- One pin for all four pivots of a palletizer's levelling rods. Each joins an eye to a link beside it, from one side only.
- Datum: the eye's outer face; depths run inward.
- Two 40 x 62 x 15 tapered bearings with their backs at 5 and 43 mm, and a spacer between them with a 3 mm grease hole at 24 mm.
- A loose ring fills the space from the second bearing to the link's face at 52 mm.
- The link has a 40 mm socket, 14 deep, and an M16 thread below it.
- A cover closes the eye at 0; it is hollow to 54 mm diameter.
- At one pivot, grease arrives at the socket's floor and must reach the spacer's hole.
- Load: 22 kN across the pin, reversing. Dusty halls.
- 480 a year.

The pin stands out from the link like a bracket. The load acts about 28 mm from the link's face, so 22 kN gives 616 N m, or 102 MPa in a 40 mm pin with a 17.5 mm bore. 42CrMo4 carries that with a good margin.

An M16 screw runs through the bore. It pulls the 48 mm head against bearings, spacer, ring and link, so the clamped stack takes the bending and not the short socket alone. The pin stops 0.5 mm above the socket's floor, which keeps the clamping on the stack. The screw's head is sunk, out of the cover's way.

Grease rises beside the screw to a 3 mm cross hole and a shallow groove 4 mm wide, which meets the spacer's hole at any angle. Both lie below the screw head's seat, where the wall is thick and the head closes the way out.

The pin is turned from bar and its journal ground.

The part in CadQuery (millimetres):

```python
"""Rod pin."""

import cadquery as cq

SLIP = 0.03  # off a shaft that is pushed in by hand
CLEARANCE = {3: 3.4, 4: 4.5, 5: 5.5, 6: 6.6, 8: 9, 10: 11, 12: 13.5, 16: 17.5, 20: 22}
HEAD = {3: 5.5, 4: 7, 5: 8.5, 6: 10, 8: 13, 10: 16, 12: 18, 16: 24, 20: 30}  # ISO 4762

ROD_BEARING_BORE = 40
ROD_EYE = 50
ROD_GAP = 2
PIN_SOCKET, ROD_PIN_HEAD = 14, 5  # the room for a pin's two ends
GREASE_WAY, PIN_GROOVE, PIN_GROOVE_Z = 3, (38.5, 4), -25.5  # the groove's diameter and width, and its middle from the capped face

ROD_PIN_SEAT = -21.5
ROD_PIN_END = -(ROD_EYE + ROD_GAP + PIN_SOCKET - 0.5)

top = -1
chamfer = 0.5
shank = (ROD_BEARING_BORE - SLIP) / 2
head = 48 / 2
bore = CLEARANCE[16] / 2
counterbore = (HEAD[16] + 2) / 2

pin = (
    cq.Workplane("XZ")
    .polyline([
        # outside, upward
        (shank - chamfer, ROD_PIN_END),
        (shank, ROD_PIN_END + chamfer),
        (shank, -ROD_PIN_HEAD),
        (head - chamfer, -ROD_PIN_HEAD),
        (head, -ROD_PIN_HEAD + chamfer),
        (head, top - chamfer),
        (head - chamfer, top),
        # inside, downward
        (counterbore + chamfer, top),
        (counterbore, top - chamfer),
        (counterbore, ROD_PIN_SEAT),
        (bore + chamfer, ROD_PIN_SEAT),
        (bore, ROD_PIN_SEAT - chamfer),
        (bore, ROD_PIN_END + chamfer),
        (bore + chamfer, ROD_PIN_END),
    ])
    .close()
    .revolve(360, (0, 0, 0), (0, 1, 0))
)

d, width = PIN_GROOVE
groove = (
    cq.Workplane("XY", origin=(0, 0, PIN_GROOVE_Z - width / 2))
    .circle(ROD_BEARING_BORE / 2)
    .circle(d / 2)
    .extrude(width)
)

# For grease, through one wall.
grease_way = (
    cq.Workplane("XZ", origin=(0, d / 2 + 1, PIN_GROOVE_Z))
    .circle(GREASE_WAY / 2)
    .extrude(d / 2 - bore + 2)
)

result = pin.cut(groove).cut(grease_way)
```
